This plunger opens and shuts the main oil passage of a prosthetic knee's brake. Distances run outward from the face of its seat, a hardened ring with a 45° cone, 5.7 mm wide at the face and 5.2 at its bottom.

High-pressure oil enters from the side through a 3.3 mm hole centred at 3.5. The bore is 7.2 mm wide to a shelf at 6.5, then 9 mm. A spring, 6.9 inside and 8.7 outside, stands on the shelf; fitted 7 mm long, it lifts the plunger with 26 N. A brass gland with a 5 mm bore closes the way out from 16 to 24.3. Beyond it, a screw in the sensing link pushes on the plunger's end at 24.5.

Lift is 0.9 mm. The link strikes with up to 1.3 kN at each heel contact. Oil at 30 MPa must hold the valve shut, never blow it open, and must not leak out. Need: 400 yearly.

Oil surrounds the plunger, so what it does depends on two diameters. The stem is 4.97 mm, for the 5 mm gland; the seat seals between 5.2 and 5.7. The difference in area, 1.6 to 5.9 mm², gives 48 to 176 N of closing force at 30 MPa.

A 45° cone matches the seat. The strike and the oil together press the 4.3 mm² seating ring with about 345 MPa, so the plunger is stainless 420, turned, hardened, and ground on cone and stem.

Behind the cone the body narrows to 4 mm, from 1.6 to 5.6, to let oil in from the side hole. A collar 8.6 mm wide takes the spring at 13.5. It ends at 14.8, which leaves 0.3 before the gland at full lift.

A groove at 19.5 holds an O-ring of 1 mm cord inside the gland. Its 3.35 mm root is the thinnest section, with 1,300/8.8 = 147 MPa. The end stands 0.2 proud of the gland, so the screw always meets the plunger first.

The part in CadQuery (millimetres):

```python
"""Valve plunger."""

import cadquery as cq


def groove(d, root, start, end):
    """The four corners of a square groove in a profile."""
    return [(d, start), (root, start), (root, end), (d, end)]


STEM_D = 5
SEAT_LAND = 5.7
PLUNGER_LENGTH, PLUNGER_COLLAR, PLUNGER_SEAL, PLUNGER_STEM = 24.5, 13.5, 19.5, STEM_D - 0.03  # from the seat; its O-ring is of 90 Shore A
PLUNGER = [(0, -0.6), (SEAT_LAND - 1.2, -0.6), (SEAT_LAND + 0.4, 0.2), *groove(SEAT_LAND + 0.4, 4, 1.6, 5.6), (SEAT_LAND + 0.4, PLUNGER_COLLAR), (8.6, PLUNGER_COLLAR),
           (8.6, PLUNGER_COLLAR + 1.3), (PLUNGER_STEM, PLUNGER_COLLAR + 1.3), *groove(PLUNGER_STEM, 3.35, PLUNGER_SEAL - 0.7, PLUNGER_SEAL + 0.7),
           (PLUNGER_STEM, PLUNGER_LENGTH), (0, PLUNGER_LENGTH)]


def halved(profile):
    return [(d / 2, z) for d, z in profile]


# the foot of the stem, where it meets the collar
stem_foot = cq.selectors.BoxSelector(
    (-3, -3, PLUNGER_COLLAR + 1.2), (3, 3, PLUNGER_COLLAR + 1.4), boundingbox=True
)

result = (
    cq.Workplane("XZ")
    .polyline(halved(PLUNGER))
    .close()
    .revolve(360, (0, 0, 0), (0, 1, 0))
    .edges(stem_foot)
    .fillet(0.6)
    .faces(">Z")
    .edges()
    .chamfer(0.5)
)
```
